Behind a servo motor's stator, this piece holds the rear bearing, the encoder and two cable connectors, sealed against water jets; 5,000 a year. From the middle of its joint face, z rearward, it meets a 50 mm housing bore with M3 threads at (±16.4, ±22.7) and a 2 mm dowel at (22.3, 22.3); a 22 × 7 mm bearing from z 2 with 43 N radially and a 1.5 mm spring and 0.3 mm shim behind it; winding sockets 5.2 × 11.2 and 5.4 × 4.2 mm at radius 18.4, 261° and 105°, up to z 6.2; and a 31.75 mm encoder from z 19, its 18 mm nose from z 13.6, on M2.5 screws at (±18.3, 0, 18). Two 25.7 mm connectors sit on the face x −27.5 at y ±14, z 14, with M2.5 screws 19.8 mm apart, 3.8 × 9.8 mm plugs to pass inside and an 11.6 mm rubber grommet to grip 4 mm deep in each port, an M3 earth lug needs a place, and a 55 mm square cover behind z 30 takes M3 screws at (22.3, ±22.3) and (−20, ±18).

So many seats at different heights suit a die casting in A380, with one slide for the two lead ports. Bores, joint faces and threads are machined afterwards.

The bearing slides in a 22.01 mm bore that ends at z 10.8, which is bearing, spring and shim added up from z 2. A groove in the bore takes an O-ring that stops the outer ring from creeping. The boss ends at z 13, 0.6 mm short of the encoder's nose, and two lobes rise to z 18 for its screws.

A 3.8 × 9.8 mm plug is 10.5 mm across its corners, so the ports are 11.2 mm. Behind the pad the wall is about 5 mm, too thin for blind threads at the inner connector screws; two ribs deepen it to 6.9 mm there. The sockets get windows with 0.4 mm on each side and 0.15 mm at the rounded corners. The four screw holes toward the stator housing lead inside, so each has a 6.5 mm spot face for a sealing ring. Cored pockets beside the pad keep the walls even.

The part in CadQuery (millimetres):

```python
"""Rear housing. Rear bearing wall, encoder room and connector pad. Origin: the middle of its joint face."""

import math
import cadquery as cq

SIDE, CORNER_R = 55, 4
HALF = SIDE / 2
FLANGE_L = 9
HOUSING_L = 94
REAR_L = 30
REAR_AT = FLANGE_L + HOUSING_L
DRAFT, CORE_DRAFT, CAST_R = 1, 2, 1  # outside and in wells, ports and ribs; on bosses and pad pockets; inside corners
LEAD_IN = 0.4
SPIGOT_PLAY = 0.03  # on the diameter
TAP_DRILL = {2.5: 2.05, 3: 2.5}
CLEARANCE = {2.5: 2.9, 3: 3.4}
PITCH = {2.5: 0.45, 3: 0.5}
DRILL_POINT = 140
DOWEL_HOLE = 2.1
DOWEL_DEPTH = 5
GROOVE_W = 1.3
GROOVE_DEPTH = 0.8
GROOVE_AT = 1.1
SPOT_D = 6.5
SPOT_STOCK = 0.4
BOLT_CIRCLE = 63
BOLT_XY = BOLT_CIRCLE / 2 * math.cos(math.radians(45))
REAR_BEARING, REAR_BEARING_AT = (8, 22, 7, 12.5), 105  # 608
REAR_SEAT_PLAY = 0.01
CREEP_GROOVE_DEPTH = 0.85  # its O-ring keeps the rear outer ring from turning
SPRING_H = 1.5
SHIM_T = 0.3
STATOR_D = 50
REAR_SCREW_XY = (16.4, 22.7)
REAR_SCREW_SEAT = 5
REAR_DOWEL_XY = (BOLT_XY, BOLT_XY)
SWITCH_ANGLE = 105
PHASE_PLUG = (3.8, 9.8, 13)
PHASE_ANGLE = 261
SWITCH_PLUG = (4, 2.8, 12)
STATOR_PLUGS = ((PHASE_PLUG, PHASE_ANGLE), (SWITCH_PLUG, SWITCH_ANGLE))
STATOR_SOCKET_U = 18.4
SOCKET_WALL = 0.7
ENCODER_AT = 116
TETHER_AT = 5
CLAMP_R = 18.3
CLAMP_ANGLES = (0, 180)
REAR_SPIGOT_L, REAR_SPIGOT_BORE, WALL_T = 3.5, 45.4, 3
CAVITY_R, CAVITY_FLAT, CAVITY_DRAFT, PAD_CORNER_R, PAD_STOCK = 23.2, 22.4, 1.5, 1, 0.8
BAY_Y, PAD_RIB_X, PAD_RIB_W = 14.4, 20.6, 4
PAD_CORES = [((-24.2, 18), 3, REAR_L, -9.5), ((-23.2, 18), 3.8, 0, 7)]  # place, diameter, from, depth
REAR_BOSS_R, LOBE_R, LOBE_WEB, SHAFT_HOLE_D = 14.6, 2.6, 4, 16
POCKET_END = REAR_BEARING_AT + REAR_BEARING[2] + SPRING_H + SHIM_T - REAR_AT
BOSS_TOP = ENCODER_AT - REAR_AT
LOBE_TOP = BOSS_TOP + TETHER_AT
WELL_D, LIGHTENING_D, LIGHTENING_AT = 6.8, 5.6, (23, 15.8)  # at the mouth
WINDOW_PLAY = 0.4
EARTH_R = 19.1
EARTH_ANGLE = 325
EARTH_PAD_R = 4.5
EARTH_TOP = 6
PORT_D, PORT_LEAN, PAD_THREAD_L, COVER_THREAD_L, CLAMP_THREAD_L = 11.2, 15, 5.2, 6.9, 5.6  # the plugs and the earth lug pass through the ports
GROMMET_L = 4
COVER_SCREWS = [(BOLT_XY, BOLT_XY), (-20, 18), (-20, -18), (BOLT_XY, -BOLT_XY)]
CONNECTOR_AT, CONNECTOR_Y = 117, 14
BASE_HOLES = 19.8


def polar(r, angle):
    return r * math.cos(math.radians(angle)), r * math.sin(math.radians(angle))


def four(x, y):
    return [(x, y), (-x, y), (-x, -y), (x, -y)]


def slope(angle):
    return math.tan(math.radians(angle))


CLAMP_XY = [polar(CLAMP_R, a) for a in CLAMP_ANGLES]
EARTH_XY = polar(EARTH_R, EARTH_ANGLE)
PORTS = [(y, CONNECTOR_AT - REAR_AT) for y in (CONNECTOR_Y, -CONNECTOR_Y)]
PAD_SCREWS = [(y + dy, z + dz) for y, z in PORTS for dy, dz in four(BASE_HOLES / 2, BASE_HOLES / 2)]
LIGHTENING_XY = [(LIGHTENING_AT[0], s * LIGHTENING_AT[1]) for s in (1, -1)]


def level(z):
    return cq.Workplane("XY", origin=(0, 0, z))


def drafted(outlines, length, taper):
    """Closed outlines drawn out along z, narrowing by the taper; length is signed."""
    inset = abs(length) * slope(taper)
    solids = []
    for wire in outlines.vals():
        end = wire.offset2D(-inset, "intersection")[0].moved(cq.Location(cq.Vector(0, 0, length)))
        solids.append(cq.Solid.makeLoft([wire, end], True))
    return cq.Workplane("XY").newObject(solids)


def turned(points):
    """A round piece from its half section (r, z)."""
    return cq.Workplane("XZ").polyline(points).close().revolve(360, (0, 0, 0), (0, 1, 0))


def placed(tool, workplane, points):
    """The tool at each point of the workplane."""
    shape = tool.val()
    return workplane.pushPoints(points).eachpoint(lambda loc: shape.moved(loc), True)


def drafted_round(places, d, z, length, taper):
    """Round pieces from height z along z, narrowing by the taper; length is signed."""
    height = abs(length)
    cone = cq.Solid.makeCone(
        d / 2, d / 2 - height * slope(taper), height, cq.Vector(0, 0, 0), cq.Vector(0, 0, math.copysign(1, length))
    )
    return placed(cq.Workplane(obj=cone), level(z), places)


def blind_depth(size, thread_l):
    """The full diameter of a tap drill runs 1.6 pitches past the thread."""
    return round(thread_l + 1.6 * PITCH[size], 1)


def tapped(size, thread_l):
    """A blind tapped hole from z = 0 down."""
    r, depth = TAP_DRILL[size] / 2, blind_depth(size, thread_l)
    return turned([(0, 0), (size / 2, 0), (size / 2, -thread_l), (r, -thread_l), (r, -depth), (0, -depth - r / slope(DRILL_POINT / 2))])


def drilled(d, depth):
    """A blind hole from z = 0 down, ending in the drill's point."""
    return turned([(0, 0), (d / 2, 0), (d / 2, -depth), (0, -depth - d / 2 / slope(DRILL_POINT / 2))])


def spigot(bore, face, length):
    """(r, z) along a spigot with its O-ring groove, from the joint face to the tip; length is signed."""
    r, way = (bore - SPIGOT_PLAY) / 2, math.copysign(1, length)
    root, a, b, tip = bore / 2 - GROOVE_DEPTH, face + way * GROOVE_AT, face + way * (GROOVE_AT + GROOVE_W), face + length
    return [(r, face), (r, a), (root, a), (root, b), (r, b), (r, tip - way * LEAD_IN), (r - LEAD_IN, tip)]


def cavity_outline():
    """The encoder room at its mouth: round, and squared out behind the connector pad."""
    r = 2.5
    side_y, corner_x = BAY_Y - r, r - CAVITY_FLAT
    # The bay's sides run into the round wall through a fillet centred at (blend_x, BAY_Y + r).
    blend_x = -math.sqrt((CAVITY_R + r) ** 2 - (BAY_Y + r) ** 2)
    k = CAVITY_R / (CAVITY_R + r)
    wall_x, wall_y = k * blend_x, k * (BAY_Y + r)
    return (
        level(REAR_L)
        .moveTo(-CAVITY_FLAT, side_y)
        .lineTo(-CAVITY_FLAT, -side_y)
        .tangentArcPoint((corner_x, -BAY_Y), relative=False)
        .lineTo(blend_x, -BAY_Y)
        .tangentArcPoint((wall_x, -wall_y), relative=False)
        .threePointArc((CAVITY_R, 0), (wall_x, wall_y))
        .tangentArcPoint((blend_x, BAY_Y), relative=False)
        .lineTo(corner_x, BAY_Y)
        .tangentArcPoint((-CAVITY_FLAT, side_y), relative=False)
        .close()
    )


def rear_outline():
    """The rear housing at its parting line, with the stock on its pad."""
    pad = -HALF - PAD_STOCK
    return (
        level(REAR_L)
        .moveTo(pad + PAD_CORNER_R, -HALF)
        .lineTo(HALF - CORNER_R, -HALF)
        .tangentArcPoint((CORNER_R, CORNER_R))
        .lineTo(HALF, HALF - CORNER_R)
        .tangentArcPoint((-CORNER_R, CORNER_R))
        .lineTo(pad + PAD_CORNER_R, HALF)
        .tangentArcPoint((-PAD_CORNER_R, -PAD_CORNER_R))
        .lineTo(pad, PAD_CORNER_R - HALF)
        .tangentArcPoint((PAD_CORNER_R, -PAD_CORNER_R))
        .close()
    )


def rear_room():
    """What the die's core leaves hollow: the room round the bearing boss and the encoder's two lobes, the sockets' windows and the wells."""
    boss = drafted_round([(0, 0)], 2 * REAR_BOSS_R, BOSS_TOP, -BOSS_TOP, -CORE_DRAFT)
    web = drafted(level(BOSS_TOP).rect(2 * CLAMP_R, LOBE_WEB), -BOSS_TOP, -CORE_DRAFT)
    lobes = drafted(
        level(LOBE_TOP).pushPoints([(HALF, 0), (-HALF, 0)]).slot2D(2 * (HALF - CLAMP_R) + 2 * LOBE_R, 2 * LOBE_R),
        -LOBE_TOP,
        -CORE_DRAFT,
    )
    room = drafted(cavity_outline(), WALL_T - REAR_L, CAVITY_DRAFT).edges("<Z").fillet(CAST_R)
    # Two ribs behind the pad take the inner connector screws.
    rib_y = CONNECTOR_Y - BASE_HOLES / 2
    ribs = drafted(
        level(REAR_L)
        .pushPoints([(-PAD_RIB_X - HALF / 2, s * rib_y) for s in (1, -1)])
        .rect(HALF - 2 * CAST_R, PAD_RIB_W - 2 * CAST_R)
        .offset2D(CAST_R),
        -REAR_L,
        -DRAFT,
    )
    earth_pad = cq.Workplane(obj=cq.Solid.makeCone(EARTH_PAD_R + 0.3, EARTH_PAD_R, EARTH_TOP, cq.Vector(*EARTH_XY, 0)))
    room = room.cut(ribs).cut(boss).cut(web).cut(lobes).cut(earth_pad)
    for plug, angle in STATOR_PLUGS:
        w, h = [side + 2 * (SOCKET_WALL + WINDOW_PLAY) for side in plug[:2]]
        room = room.union(
            cq.Workplane("XY")
            .polarArray(STATOR_SOCKET_U, angle, 360, 1)
            .rect(w - 2 * CAST_R, h - 2 * CAST_R)
            .offset2D(CAST_R)
            .extrude(WALL_T + CAST_R)
        )
    for places, d, floor in ((four(*REAR_SCREW_XY), WELL_D, REAR_SCREW_SEAT + SPOT_STOCK), (LIGHTENING_XY, LIGHTENING_D, WALL_T)):
        room = room.union(drafted_round(places, d, REAR_L, floor - REAR_L, DRAFT))
    return room


def port(y, z):
    """The lead way under a connector, cored from the pad. Behind the grommet its outer side leans in, clear of the screw's well."""
    way = math.copysign(1, y)
    length = HALF + PAD_STOCK - CONNECTOR_Y
    way_in = cq.Solid.makeCone(
        PORT_D / 2, PORT_D / 2 - length * slope(DRAFT), length, cq.Vector(-HALF - PAD_STOCK, y, z), cq.Vector(1, 0, 0)
    )
    lean = cq.Plane(origin=(GROMMET_L - HALF, y + way * PORT_D / 2, z), xDir=(0, 0, 1), normal=(slope(PORT_LEAN), way, 0))
    return cq.Workplane(obj=way_in).cut(cq.Workplane(lean).rect(SIDE, SIDE).extrude(PORT_D))


def pad_cores(place, d, z, depth):
    """A pocket in each corner beside the pad keeps the wall even."""
    return drafted_round([place, (place[0], -place[1])], d, z, depth, CORE_DRAFT)


def rear_bore():
    """(r, z) through the bearing boss from the joint face."""
    r = (REAR_BEARING[1] + REAR_SEAT_PLAY) / 2
    return [(r + LEAD_IN, 0), (r, LEAD_IN), (r, POCKET_END), (SHAFT_HOLE_D / 2, POCKET_END), (SHAFT_HOLE_D / 2, BOSS_TOP)]


CREEP_GROOVE_AT, CREEP_GROOVE_D = REAR_BEARING_AT + REAR_BEARING[2] / 2 - REAR_AT, REAR_BEARING[1] + 2 * CREEP_GROOVE_DEPTH

p = (
    drafted(rear_outline(), -REAR_L, DRAFT)
    .intersect(cq.Workplane("YZ", origin=(-HALF, 0, 0)).rect(2 * SIDE, 2 * SIDE).extrude(2 * SIDE))
    .union(turned([*spigot(STATOR_D, 0, -REAR_SPIGOT_L), (REAR_SPIGOT_BORE / 2, -REAR_SPIGOT_L), (REAR_SPIGOT_BORE / 2 - 0.3, 0)]))
    .cut(rear_room())
    .cut(turned([(0, 0), *rear_bore(), (0, BOSS_TOP)]))
    .cut(level(CREEP_GROOVE_AT - GROOVE_W / 2).circle(CREEP_GROOVE_D / 2).extrude(GROOVE_W))
)
for y, z in PORTS:
    p = p.cut(port(y, z))
for core in PAD_CORES:
    p = p.cut(pad_cores(*core))
p = (
    p.cut(level(REAR_SCREW_SEAT).pushPoints(four(*REAR_SCREW_XY)).circle(SPOT_D / 2).extrude(REAR_L - REAR_SCREW_SEAT))
    .cut(level(0).pushPoints(four(*REAR_SCREW_XY)).circle(CLEARANCE[3] / 2).extrude(REAR_L))
    .cut(level(0).pushPoints([EARTH_XY]).circle(3 / 2).extrude(EARTH_TOP))
    .cut(placed(tapped(2.5, CLAMP_THREAD_L), level(LOBE_TOP), CLAMP_XY))
    .cut(placed(tapped(3, COVER_THREAD_L), level(REAR_L), COVER_SCREWS))
    .cut(placed(tapped(2.5, PAD_THREAD_L), cq.Workplane("ZY", origin=(-HALF, 0, 0)), [(z, y) for y, z in PAD_SCREWS]))
    .cut(drilled(DOWEL_HOLE, DOWEL_DEPTH).rotate((0, 0, 0), (1, 0, 0), 180).translate((*REAR_DOWEL_XY, 0)))
)

result = p
```
